Two of these levers work the blades of one-hand sheet-metal snips, the second being the same part turned over about x, so 120,000 are needed a year. They see oil, sweat and some rain.

Take the blade pivot as datum, x toward the hand, z = 0 on the blades' sliding plane. The levers hinge on each other at (25, 0) on a 6 mm shoulder. At (55, 12.5) another 6 mm shoulder carries the blade's tail; on one of the levers it is 14.5 mm long between head and nut. That tail is 10 mm thick, centred on z = 1.15, and swings 8.5°. The front of the lever's back must stop it there.

Closing must end 3° past the latched position, against a flat on the other blade at y = -7.4, x 47 to 63. A return spring of 2.2 mm wire runs along the lever and presses outward at (149, 23). A plastic grip slides on from the rear, over x = 92 to 200, and must not pull off. The hand presses up to 400 N at x = 165.

A channel suits this lever: it straddles the blade's tail, hides the spring and resists bending. I press it from 2 mm S355 strip and paint it. Outside it is 14.4 mm wide at the pivots, which leaves 10.4 mm inside for the 10 mm tail.

Its middle is at z = 1.15. Turned over, the second lever shifts by 2.3 mm, so the cheeks interleave with 0.3 mm between them. Both cheeks are pierced 6.2 mm in line after forming.

The back starts at x = 51.7 and its front edge is the opening stop. A lug reaching y = -6 is the closing stop. Toward the hand the channel narrows to about 11 mm, so the grip wedges on. Three barbs 0.6 mm high, with square faces toward the blades, hold it.

The open rim rises toward the rear as the bending falls. The worst section is near x = 110: 400 N × 55 mm / 105 mm³ = 210 MPa, below the 355 MPa yield.

The model, in FreeCAD:

```python
"""Handle."""

import math
import FreeCAD as App
import Part
from FreeCAD import Vector

HANDLE_PIVOT = (25, 0)
TAIL_PIVOT = (55, 12.5)
TAIL_Z = 1.15  # middle of the cranked tail and of the channel round it
SCREW_HOLE = 6.2
SHEET, CHANNEL_W = 2, 14.4
WAIST, HANDLE_END, FORM_END, CROWN_Y = 88, 195, 200, 25.2  # the end bottoms in the grip
CHANNEL = [(12, 32, CHANNEL_W, TAIL_Z), (55, 23.5, CHANNEL_W, TAIL_Z), (66, 22.5, CHANNEL_W, TAIL_Z), (WAIST, 21.2, 13.2, 0),
           (150, CROWN_Y, 11.9, 0), (FORM_END, CROWN_Y, 10.9, 0)]  # tapers inside the grip
NOSE_R, BACK_START = 7.2, 51.7
RIM = [(WAIST, 6.8, 0), (124, 13, 100), (FORM_END, 19.6, 0)]  # the channel's open edge inside the grip
LUG = [(50.5, -1.6, 1), (51.5, -6, 1), (59, -5.7, 1), (63, 1.1, 1)]  # the closing stop, under the latch
BARB_X, BARB_H, BARB_R, BARB_RAMP = (154, 166, 178), 0.6, 3.5, 9  # they snap into windows in the grip
CHEEK = [(BACK_START, 19.9, 1.5), (BACK_START, 30, 0)]
WINDOW = (5.5, 0.9)


def line(corners):
    """An open line through corners (x, y, radius)."""
    edges = []
    start = Vector(*corners[0][:2], 0)
    for (x0, y0, _), (x, y, radius), (x1, y1, _) in zip(corners, corners[1:], corners[2:]):
        before, after = math.atan2(y - y0, x - x0), math.atan2(y1 - y, x1 - x)
        turn = after - before
        reach = radius * abs(math.tan(turn / 2))
        end = Vector(x - reach * math.cos(before), y - reach * math.sin(before), 0)
        edges.append(Part.LineSegment(start, end).toShape())
        start = end
        if radius:
            chord, angle = 2 * radius * math.sin(abs(turn) / 4), before + turn / 4
            middle = start + Vector(chord * math.cos(angle), chord * math.sin(angle), 0)
            end = Vector(x + reach * math.cos(after), y + reach * math.sin(after), 0)
            edges.append(Part.Arc(start, middle, end).toShape())
            start = end
    edges.append(Part.LineSegment(start, Vector(*corners[-1][:2], 0)).toShape())
    return edges


def channel(inset=0, open_to=-15):
    """All that lies within the handle's round back and its two walls, inset from their outside."""
    sections = []
    for x, back, width, z in CHANNEL:
        r, y = width / 2 - inset, back - width / 2
        walls = Part.makePolygon([
            Vector(x, y, z + r),
            Vector(x, open_to, z + r),
            Vector(x, open_to, z - r),
            Vector(x, y, z - r),
        ])
        arc = Part.Arc(Vector(x, y, z - r), Vector(x, y + r, z), Vector(x, y, z + r))
        sections.append(Part.Wire([walls, arc.toShape()]))
    # the tail keeps one width, so it is pushed along its back; the rest tapers
    tail = [
        Part.Face(section).extrude(Vector(end[0] - start[0], end[1] - start[1], 0))
        for section, start, end in zip(sections[:2], CHANNEL, CHANNEL[1:])
    ]
    return Part.makeLoft(sections[2:], True, True).fuse(tail).removeSplitter()


def barbs(inset=0):
    """Ramps pressed out of the crown of the back, each with a square face toward the grip's mouth."""
    barb = Part.makeCylinder(BARB_R - inset, WINDOW[0], Vector(0, 0, inset / 4))
    barb.rotate(Vector(0, 0, 0), Vector(0, 1, 0), 90)
    barb.rotate(Vector(0, 0, 0), Vector(0, 0, 1), -BARB_RAMP)
    return [barb.translated(Vector(x, CROWN_Y + BARB_H - BARB_R, 0)) for x in BARB_X]


def tangent_point(corner, way):
    """Where a straight edge from a corner runs into the handle's round nose."""
    dx, dy = corner[0] - HANDLE_PIVOT[0], corner[1] - HANDLE_PIVOT[1]
    angle = math.atan2(dy, dx) - way * math.acos(NOSE_R / math.hypot(dx, dy))
    return HANDLE_PIVOT[0] + NOSE_R * math.cos(angle), HANDLE_PIVOT[1] + NOSE_R * math.sin(angle)


# the side view
ends = [tangent_point(CHEEK[0], -1), tangent_point(LUG[0], 1)]
nose = Part.Arc(Vector(*ends[0], 0), Vector(HANDLE_PIVOT[0] - NOSE_R, 0, 0), Vector(*ends[1], 0)).toShape()
outline = line([(*ends[1], 0), *LUG, *RIM, (FORM_END, 30, 0), *CHEEK[::-1], (*ends[0], 0)])
side = Part.Face(Part.Wire([nose] + outline)).extrude(Vector(0, 0, 20))
side.translate(Vector(0, 0, -10))

handle = channel().fuse(barbs())
handle = handle.cut(channel(SHEET, -16).fuse(barbs(SHEET)))
handle = handle.common(side)
handle = handle.cut(Part.makeBox(10, 100, 100, Vector(HANDLE_END, -50, -50)))
for x, y in (HANDLE_PIVOT, TAIL_PIVOT):
    handle = handle.cut(Part.makeCylinder(SCREW_HOLE / 2, 40, Vector(x, y, -20)))

result = handle
Part.show(result)
```
